Please design the gripping half of a small soft gripper: four fingers that close on the work when the space above them is evacuated. Heights are from the fingertips, on the centre axis.

- A silicone cap closes the top. Its seam face lies at 41 mm and is 42 mm across. Its tongue reaches down to 33 mm, 40.7 mm across at the seam and 40.4 mm at its end, with a 34 mm bore. The joint must be airtight.
- Supply: 60 kPa below atmosphere to close, 20 kPa above to spread.
- Work: 10 to 35 mm across, easily marked. It pulls down with 3 N, shared by four tips; take friction as 0.5.
- Stay within 60 mm across when spread.
- Life 500,000 grips, dry, 5 to 40 °C. We need 5,000 a year.

Each tip must press with 3 / (4 × 0.5) = 1.5 N without marking the work, so fingers and chamber are one compression moulding in 70 Shore A silicone.

The chamber is 44 mm across above a 2 mm palm, which the vacuum draws up with 1,520 mm² × 0.06 MPa = 91 N. The finger roots stand on the palm's outer zone and tip about the band, thinned to 2.6 mm as their hinge. A 2 mm radius eases each root, where the rubber flexes most.

The pads stand 34 mm apart at rest; pressure spreads them for the largest work. Toward the tips the gaps are mitred to 18.5 mm, so that neighbours don't meet before the pads reach 10 mm.

The socket is 41 mm across, which leaves 0.15 to 0.3 mm for adhesive round the tongue. A ring groove in it keys the adhesive. The moulding stretches 7% there to leave the chamber's core.

The part in CadQuery (millimetres):

```python
"""Finger cup. Cone, band, palm and four solid fingers, in 70 Shore A. Origin on the axis, level with the tips."""

import math
import cadquery as cq

FINGERS = 4
FINGER_L = 26
FINGER_W = 17
FINGER_GAP = 15
TIP_D, GRIP_D = 48, 34  # over the backs, and between the hollow pads; a tip is 8 thick from its back to its pad's corners
PAD_H = 4.5
TIP_GAP, MITRE_H = 18.5, 6  # the pads' corners are mitred, so that they grip a 10 mm object before they meet
SCOOP_D, SCOOP_Z = 38, 15
WRIST_D, WRIST_Z = 37, 20
ROOT_D, ROOT_Z = 30, 24  # the haunch by which the palm tips a finger
ROOT_R, BLEND_R, CORNER_R, EDGE_R = 2, 4, 1.5, 0.5
BAND_D, BAND_Z = 50, 32
WAIST_D, SEAM_Z = 42, 41
LEDGE, BEAD_H, RIM_H = 0.3, 0.5, 0.8  # the two ring lines: band and seam
PALM_SAG = 5
PALM_T = 2  # the membrane that the vacuum draws in
CHAMBER_D, KNEE_Z, CHAMBER_R = 44, 31, 1.5  # the groove that thins the band to the fingers' hinge
SOCKET_D, TONGUE_L = 41, 8  # stepped seam; the tongue backs the cone against the vacuum
POOL_Z, POOL_H, POOL_DEPTH = 35, 3, 1.4  # a ring groove in the socket: it evens the cone's wall, and keys the adhesive
FIRST_FINGER = 180 / FINGERS

near = cq.selectors.NearestToPointSelector


def polar(r, angle):
    return r * math.cos(math.radians(angle)), r * math.sin(math.radians(angle))


def back_r(z):
    """Radius of the band and of the fingers' backs."""
    return TIP_D / 2 + (BAND_D / 2 - LEDGE - TIP_D / 2) * z / BAND_Z


def finger_plan():
    """The sector between a finger's two radial side faces."""
    half = math.degrees(math.asin(FINGER_W / TIP_D))
    return [polar(GRIP_D / 4, -half), polar(GRIP_D, -half), polar(GRIP_D, half), polar(GRIP_D / 4, half)]


def dish_point(r, depth=0):
    """The point at radius r on the palm's underside, or on the sphere that lies depth inside it."""
    dish_r = (back_r(FINGER_L) ** 2 + PALM_SAG**2) / (2 * PALM_SAG)
    return r, FINGER_L - PALM_SAG + dish_r - math.sqrt((dish_r - depth) ** 2 - r**2)


def chamber_section():
    """Half section of the vacuum chamber in the finger cup, with the socket for the cap's tongue."""
    floor, rim = dish_point(0, PALM_T), dish_point(CHAMBER_D / 2, PALM_T)
    socket_r = SOCKET_D / 2
    knee, throat = (CHAMBER_D / 2, KNEE_Z), (socket_r, SEAM_Z - TONGUE_L)
    pool = [(socket_r, POOL_Z), (socket_r + POOL_DEPTH, POOL_Z), (socket_r, POOL_Z + POOL_H)]
    outline = (
        cq.Workplane("XY")
        .moveTo(*floor)
        .threePointArc(dish_point(CHAMBER_D / 4, PALM_T), rim)
        .polyline([knee, throat, *pool, (socket_r, SEAM_Z), (0, SEAM_Z)], includeCurrent=True)
        .close()
    )
    return (
        cq.Sketch()
        .face(outline.val())
        .vertices(near((*rim, 0)) + near((*knee, 0)) + near((*throat, 0)))
        .fillet(CHAMBER_R)
        .reset()
        .vertices(near((*pool[1], 0)))
        .fillet(EDGE_R)
        .reset()
    )


blank_r = BAND_D / 2 + ROOT_R
bead_z = BAND_Z - BEAD_H
rim_r = WAIST_D / 2 + LEDGE
pad_top, root = (GRIP_D / 2, PAD_H), (ROOT_D / 2, ROOT_Z)

# Fingers: a scooped skirt, cut down to a wedge
outline = (
    cq.Workplane("XY")
    .polyline([root, (ROOT_D / 2, BAND_Z), (blank_r, BAND_Z), (blank_r, 0), (GRIP_D / 2, 0), pad_top])
    .threePointArc((SCOOP_D / 2, SCOOP_Z), (WRIST_D / 2, WRIST_Z))
    .tangentArcPoint(root, relative=False)
    .close()
)
skirt = cq.Sketch().face(outline.val()).vertices(near((*pad_top, 0))).fillet(BLEND_R).reset()
wedge = (
    cq.Workplane("XY")
    .polyline(finger_plan())
    .close()
    .extrude(BAND_Z)
    .rotate((0, 0, 0), (0, 0, 1), FIRST_FINGER)
)
finger = cq.Workplane("XZ").placeSketch(skirt).revolve(360, (0, 0, 0), (0, 1, 0)).intersect(wedge)

# The long edges that touch the work are rounded; those of the backs lie on the mould's parting
finger = (
    finger.faces("#Z")
    .edges()
    .filter(lambda e: 0.01 < e.Center().z < ROOT_Z and math.hypot(e.Center().x, e.Center().y) < TIP_D / 2)
    .fillet(CORNER_R)
)

# Mitres: the gaps between the fingers widen toward the tips
gap_top = TIP_GAP - (TIP_GAP - FINGER_GAP) * SCOOP_Z / MITRE_H
for plane in ("XZ", "YZ"):
    finger = finger.cut(
        cq.Workplane(plane)
        .polyline([(-TIP_GAP / 2, 0), (TIP_GAP / 2, 0), (gap_top / 2, SCOOP_Z), (-gap_top / 2, SCOOP_Z)])
        .close()
        .extrude(BAND_D, both=True)
    )
finger = finger.faces("<Z").edges(cq.selectors.RadiusNthSelector(0)).fillet(EDGE_R)

# Palm, blended into each root
palm_r = blank_r + ROOT_R
cup = (
    cq.Workplane("XZ")
    .moveTo(*dish_point(0))
    .threePointArc(dish_point(palm_r / 2), dish_point(palm_r))
    .lineTo(palm_r, SEAM_Z)
    .lineTo(0, SEAM_Z)
    .close()
    .revolve(360, (0, 0, 0), (0, 1, 0))
)
for i in range(FINGERS):
    cup = cup.union(finger.rotate((0, 0, 0), (0, 0, 1), i * 360 / FINGERS))
cup = (
    cup.faces("%SPHERE")
    .edges()
    .filter(lambda e: ROOT_D / 2 < math.hypot(e.Center().x, e.Center().y) < TIP_D / 2)
    .fillet(ROOT_R)
)

# Backs, band and cone
envelope = (
    cq.Workplane("XZ")
    .polyline([(0, 0), (TIP_D / 2, 0), (back_r(bead_z), bead_z), (BAND_D / 2, bead_z), (BAND_D / 2, BAND_Z),
               (back_r(BAND_Z), BAND_Z), (rim_r, SEAM_Z - RIM_H), (rim_r, SEAM_Z), (0, SEAM_Z)])
    .close()
    .revolve(360, (0, 0, 0), (0, 1, 0))
)
chamber = cq.Workplane("XZ").placeSketch(chamber_section()).revolve(360, (0, 0, 0), (0, 1, 0))

result = cup.intersect(envelope).cut(chamber)
```
